Office clerks pull a paper drawer out of a desktop machine by this face, with about 35 N, many times a day. Its outer face is flush with the machine at y 0; from the middle and the desk, the opening runs to x ±140 and up to a crossbar at z 70.5, and the desk is at z 0. The drawer's own sheet-steel front wall lies behind it from y 1.2, between x ±104 and z 10.5 to 50, notched down to z 46 across x ±35, and two 10 mm magnets of 13 N each, with their faces at y 1.2 and centred at x ±134.8, z 56, must hold the drawer shut by it. There are 400 machines a year.

The magnets decide the material: they must pull on the face itself, so it is steel, 1.2 mm DC01, and wide enough at x ±139 to cover all but their outermost 0.8 mm; its rounded edge takes another 0.5 mm of their contact. That also leaves 1 mm at each side of the opening.

A knob would stick out and cost a part. Instead a slot of 70 x 18 mm at z 55 takes three fingers, and the notch in the drawer's wall leaves its whole height open. Only 5.5 mm of sheet remains over the slot, and that strip can take the whole pull. So the top edge, at z 69.5, is folded back 9 mm, which stiffens the strip. It does not keep raw edges from the fingers: they pull on the slot's cut edge, and can hook behind the folded leg's edge at y 9. So both are rounded to a radius of 0.5 mm, and the rest of the outline with them: an edge-rounding machine takes every edge of the flat blank, before it is folded and powder coated. The notch in the drawer's wall ends level with the slot's lower edge, at z 46, where fingers can hook down behind it, so the drawer's designer is asked to round the notch's edge to 0.5 mm too.

The lower edge is at z 6 and has a shallow notch 5 mm high in its middle. The flat back lies directly on the drawer's wall for spot welding, and both are powder coated together afterwards.

The model, in FreeCAD:

```python
"""Drawer front."""

import math

import FreeCAD as App
import Part
from FreeCAD import Vector

SKIN = 1.2
BAY = 140  # from the middle to each side plate
DRAWER_FACE = (6, 69.5)
PULL_Z, PULL_SLOT = 55, (70, 18)  # takes three fingers
EDGE_R = 0.5  # keeps cut edges from the fingers

low, high = DRAWER_FACE
half = BAY - 1
depth = 9  # of the folded leg

# The sheet and its folded leg in section, extruded from side to side
bend = high - 2 * SKIN
diag = math.sqrt(0.5)


def at(y, z):
    """A point of the section."""
    return Vector(-half, y, z)


section = Part.Wire([
    Part.makeLine(at(0, low), at(0, bend)),
    Part.Arc(at(0, bend), at(2 * SKIN * (1 - diag), bend + 2 * SKIN * diag), at(2 * SKIN, high)).toShape(),
    Part.makeLine(at(2 * SKIN, high), at(depth, high)),
    Part.makeLine(at(depth, high), at(depth, high - SKIN)),
    Part.makeLine(at(depth, high - SKIN), at(2 * SKIN, high - SKIN)),
    Part.Arc(at(2 * SKIN, high - SKIN), at(SKIN * (2 - diag), bend + SKIN * diag), at(SKIN, bend)).toShape(),
    Part.makeLine(at(SKIN, bend), at(SKIN, low)),
    Part.makeLine(at(SKIN, low), at(0, low)),
])
front = Part.Face(section).extrude(Vector(2 * half, 0, 0))

# The recess in the lower edge
recess = Part.makePolygon([
    Vector(-43, -1, low),
    Vector(-37, -1, low + 5),
    Vector(37, -1, low + 5),
    Vector(43, -1, low),
    Vector(-43, -1, low),
])
front = front.cut(Part.Face(recess).extrude(Vector(0, SKIN + 2, 0)))

# Corners across the sheet: the four outer ones, then those of the recess
corners = [e for e in front.Edges if abs(e.Length - SKIN) < 1e-4 and abs(e.CenterOfMass.x) > half - 0.01]
front = front.makeFillet(2, corners)
corners = [e for e in front.Edges if abs(e.Length - SKIN) < 1e-4 and 36 < abs(e.CenterOfMass.x) < 44]
front = front.makeFillet(3, corners)

# The pull slot
r = PULL_SLOT[1] / 2
c = PULL_SLOT[0] / 2 - r
slot = Part.Wire([
    Part.makeLine(Vector(-c, -1, PULL_Z - r), Vector(c, -1, PULL_Z - r)),
    Part.Arc(Vector(c, -1, PULL_Z - r), Vector(c + r, -1, PULL_Z), Vector(c, -1, PULL_Z + r)).toShape(),
    Part.makeLine(Vector(c, -1, PULL_Z + r), Vector(-c, -1, PULL_Z + r)),
    Part.Arc(Vector(-c, -1, PULL_Z + r), Vector(-c - r, -1, PULL_Z), Vector(-c, -1, PULL_Z - r)).toShape(),
])
front = front.cut(Part.Face(slot).extrude(Vector(0, SKIN + 2, 0)))

rim = [e for e in front.Edges if isinstance(e.Curve, Part.Circle) and e.Curve.Radius > 4]
front = front.makeFillet(EDGE_R, rim)  # all round the slot
rim = [e for e in front.Edges if e.CenterOfMass.y > depth - 0.01 and e.Length > half]
front = front.makeFillet(EDGE_R, rim)  # the folded leg's edge, which runs on round the whole outline

result = front
Part.show(result)
```
